- This is the floor of a display figure's open body. It joins two side walls and carries one of them to a wooden leg.
- Datum: the floor's underside at the high wall's inner face, mid-depth; x toward the low wall, y to the rear, z up.
- High wall: leans 6° inward, riveted at y ±45, about 15 up.
- Low wall: upright, inner face at x 311.6, bottom edge at z −48, riveted at y ±45, z −32.
- Leg: its outer layer supports the floor at z 0 up to x 7.8. The rest rises through the floor from x 7.8 to 51.8 and y −60 to 34. Two 4.2 mm screws enter its far face at y −35 and 7, z 20.
- Bracing plates stand at y ±75.8, riveted near the floor's edges.
- Three fittings stand on the floor. A channel is riveted inside its front edge at x 189 and 244, 8.5 above the underside. A bracket has rivets at x 242, y −12.5 and x 283, y −36.5, and takes 50 N square to its face, 45 mm above the floor. A round fitting is held from below by a 3.5 mm screw at x 262, y 7. The rivets are 3 mm.
- Loads: 100 N down; 100 N sideways, away from the low wall. Each acts on an arm fixed to the high wall, 210 mm up and 228 mm in front of mid-depth.
- One a year.

The floor must be level on the leg and about 47 mm lower at the far wall. It therefore runs flat for 92 mm, then falls at 12°. Stainless 430, 1.5 mm thick, is cut by laser and folded.

The leg passes through an opening 48 x 103 mm. A tab 32 mm high and 91 mm wide, folded up from the opening's own metal, lies against the leg's far face. Its 5.5 mm holes leave play for the 4.2 mm screws.

End flanges 24 mm high meet the walls at their own angles, 96° and 102° of bend. Side lips 14 mm high stiffen the sheet and take the bracing plates. They stop 3 mm short of the kink on each side, because a continuous lip would resist that bend.

Flanges and lips are folded first and the kink last. The flange holes are drilled through the walls' holes in the clamped body, so they do not depend on the bends.

The part in FreeCAD (millimetres):

```python
"""Torso floor. Level over the leg, which passes through it, and falling to the low wall.

The finished part's origin is on the underside at the kink, mid-depth: x 91.8 from the brief's datum. The constants for
the walls, leg, kink and leg screws are measured from the body's origin instead: x 153.8, y 3, z -120 from that datum.
The right wall is the high one, the left wall the low one.
"""

import FreeCAD as App
import Part
from FreeCAD import Vector
from math import cos, radians, sin, tan

CLEAR = {2.9: 3.2, 3.5: 3.9, 4: 4.5, 5: 5.5}
TAB_HOLE = 5.5
RIVET_HOLE = 3.2
PINE = 19
PACKER_T = 6
FOOT_H = 72
HIP_Z = 120
RIGHT_TOE = (-165, -129)
LEFT_HEEL = (197, 20)
SHEET = 1.2
FLOOR_T = 1.5  # also its inside radius; it carries the right wall to the leg
DEPTH, MID_Y = 154, -3
LIP = 12
FLANGE_W = 147
RIVET_ACROSS = 45
RIGHT_X = -155
RIGHT_LEAN = 6
LEFT_X = LEFT_HEEL[0] - 2 * PINE
KINK_X, FLOOR_FALL, KINK_GAP = -62, 12, 3
FLOOR_FLANGE, FLOOR_RIVET_UP, FLOOR_LIP, LIP_RIVET_UP = 24, 15, 14, 8.5
LEG_OPENING_Y, LEG_TAB_H, LEG_TAB_W = (-68, 35), 32, 91
RIGHT_HIP_SCREWS = [(-38, 140), (4, 140)]  # y, z
BAY_FLOOR_RIVETS, BAY_SLOPE_RIVET = (-122, -78), 17
BAND_T = 2
BASE_AT = 126
BASE_RIVETS = (-28, 28)
LUG_AT = (169, -34)
LUG_TURN = -30
LUG_T = 2
LUG_RIVETS = [(-24, 11), (24, 11)]
SOCKET_AT = (-16, 38)

X, Y, Z = Vector(1, 0, 0), Vector(0, 1, 0), Vector(0, 0, 1)


def frame(origin, x_dir, z_dir):
    return App.Placement(origin, App.Rotation(x_dir, z_dir.cross(x_dir), z_dir, "ZXY"))


def setback(angle, t=FLOOR_T, r=FLOOR_T):
    """From the start of a bend to its sharp outside corner."""
    return (r + t) * tan(radians(angle / 2))


SIDES = (-1, 1)
FLOOR_W = DEPTH + 2 * (FLOOR_T - SHEET)
RIGHT_LEG_X = RIGHT_TOE[0] + 3 * PINE + PACKER_T
RIGHT_WALL = App.Placement(Vector(RIGHT_X, MID_Y, HIP_Z), App.Rotation(Y, RIGHT_LEAN)) * frame(Vector(), Z, X)
LEFT_WALL = frame(Vector(LEFT_X, MID_Y, FOOT_H), Z, -X)
FLOOR = App.Placement(Vector(KINK_X, MID_Y, HIP_Z), App.Rotation())
SLOPE = FLOOR * App.Placement(Vector(), App.Rotation(Y, FLOOR_FALL))
SLOPE_L = (LEFT_X - SHEET - KINK_X) / cos(radians(FLOOR_FALL))
FLAT_L = KINK_X - RIGHT_X - SHEET / cos(radians(RIGHT_LEAN))
LUG = SLOPE * App.Placement(Vector(*LUG_AT, FLOOR_T), App.Rotation(Z, LUG_TURN))

# Where each screw or rivet bears: its place, the point on it, and the way its head faces
BAND_RIVETS = [(RIGHT_WALL, Vector(FLOOR_RIVET_UP, side * RIVET_ACROSS, -BAND_T), -Z) for side in SIDES]
LEFT_FLOOR_RIVETS = [(LEFT_WALL, Vector(FLOOR_RIVET_UP + 1, side * RIVET_ACROSS, 0), -Z) for side in SIDES]
BAY_RIVETS = []
for side in SIDES:
    out = Vector(0, side, 0)
    for x in BAY_FLOOR_RIVETS:
        BAY_RIVETS.append((FLOOR, Vector(x - KINK_X, side * FLOOR_W / 2, LIP_RIVET_UP), out))
    BAY_RIVETS.append((SLOPE, Vector(BAY_SLOPE_RIVET, side * FLOOR_W / 2, LIP_RIVET_UP), out))
BASE_RIVET_SEATS = [(SLOPE, Vector(BASE_AT + s, -FLOOR_W / 2, LIP_RIVET_UP), -Y) for s in BASE_RIVETS]
LUG_RIVET_SEATS = [(LUG, Vector(*p, LUG_T), Z) for p in LUG_RIVETS]
SOCKET_SCREW = (LUG, Vector(*SOCKET_AT, -FLOOR_T), -Z)
RIGHT_HIP_SEATS = [(App.Placement(), Vector(RIGHT_LEG_X + FLOOR_T, *p), X) for p in RIGHT_HIP_SCREWS]


def flange(start, way, angle, height, width, place=App.Placement(), t=FLOOR_T, r=FLOOR_T):
    """A flange that folds up from a web at start; height is measured from the sharp outside corner."""
    def on_bend(radius, turn):
        return Vector(radius * sin(radians(turn)), r + t - radius * cos(radians(turn)), 0)

    leg = Vector(cos(radians(angle)), sin(radians(angle)), 0) * (height - setback(angle, t, r))
    outside = [on_bend(r + t, a) for a in (0, angle / 2, angle)]
    inside = [on_bend(r, a) for a in (angle, angle / 2, 0)]
    section = Part.Face(Part.Wire([
        Part.Arc(*outside).toShape(),
        Part.LineSegment(outside[2], outside[2] + leg).toShape(),
        Part.LineSegment(outside[2] + leg, inside[0] + leg).toShape(),
        Part.LineSegment(inside[0] + leg, inside[0]).toShape(),
        Part.Arc(*inside).toShape(),
        Part.LineSegment(inside[2], outside[0]).toShape(),
    ]))
    section.translate(Vector(0, 0, -width / 2))
    solid = section.extrude(Vector(0, 0, width))
    return solid.transformed((place * frame(start, way, way.cross(Z))).toMatrix())


def panel(x0, x1, width, place=App.Placement(), y=0):
    """A rectangular sheet from x0 to x1."""
    sheet = Part.makeBox(x1 - x0, width, FLOOR_T, Vector(x0, y - width / 2, 0))
    return sheet.transformed(place.toMatrix())


def hole(seat, diameter, depth):
    """A hole from a seat, away from the head."""
    place, point, out = seat
    drill = Part.makeCylinder(diameter / 2, depth, point, -out)
    return drill.transformed((FLOOR.inverse() * place).toMatrix())


slope = App.Placement(Vector(), App.Rotation(Y, FLOOR_FALL))
right_fold, left_fold, square = 90 + RIGHT_LEAN, 90 + FLOOR_FALL, setback(90)
right, left = setback(right_fold) - FLAT_L, SLOPE_L - setback(left_fold)
web, kink = FLOOR_W - 2 * square, FLOOR_T * tan(radians(FLOOR_FALL / 2))
tab = RIGHT_LEG_X - KINK_X + square
opening_y, opening_w = sum(LEG_OPENING_Y) / 2 - MID_Y, LEG_OPENING_Y[1] - LEG_OPENING_Y[0]

flat = panel(right, -kink, web)
kink_face = max(flat.Faces, key=lambda f: f.CenterOfMass.x)
parts = [kink_face.revolve(Vector(-kink, 0, -FLOOR_T), Y, FLOOR_FALL), panel(kink, left, web, slope)]
for place, x0, x1 in ((App.Placement(), LIP + 2 - FLAT_L, -KINK_GAP), (slope, KINK_GAP, SLOPE_L - LIP - 3)):
    for side in SIDES:
        parts.append(flange(Vector((x0 + x1) / 2, side * web / 2, 0), Vector(0, side, 0), 90, FLOOR_LIP, x1 - x0, place))
parts.append(flange(Vector(right, 0, 0), -X, right_fold, FLOOR_FLANGE, FLANGE_W))
parts.append(flange(Vector(left, 0, 0), X, left_fold, FLOOR_FLANGE, FLANGE_W, slope))
floor = flat.multiFuse(parts).removeSplitter()

floor = floor.cut(panel(RIGHT_TOE[0] + PINE - KINK_X - 1, tab, opening_w, y=opening_y))
floor = floor.fuse(flange(Vector(tab, opening_y, 0), -X, 90, LEG_TAB_H, LEG_TAB_W)).removeSplitter()

rivets = [*BAND_RIVETS, *LEFT_FLOOR_RIVETS, *BAY_RIVETS, *BASE_RIVET_SEATS, *LUG_RIVET_SEATS]
holes = [hole(seat, RIVET_HOLE, 5) for seat in rivets]
holes += [hole(seat, TAB_HOLE, 2) for seat in RIGHT_HIP_SEATS]
holes.append(hole(SOCKET_SCREW, CLEAR[3.5], 2))
floor = floor.cut(holes).removeSplitter()

result = floor
Part.show(result)
```
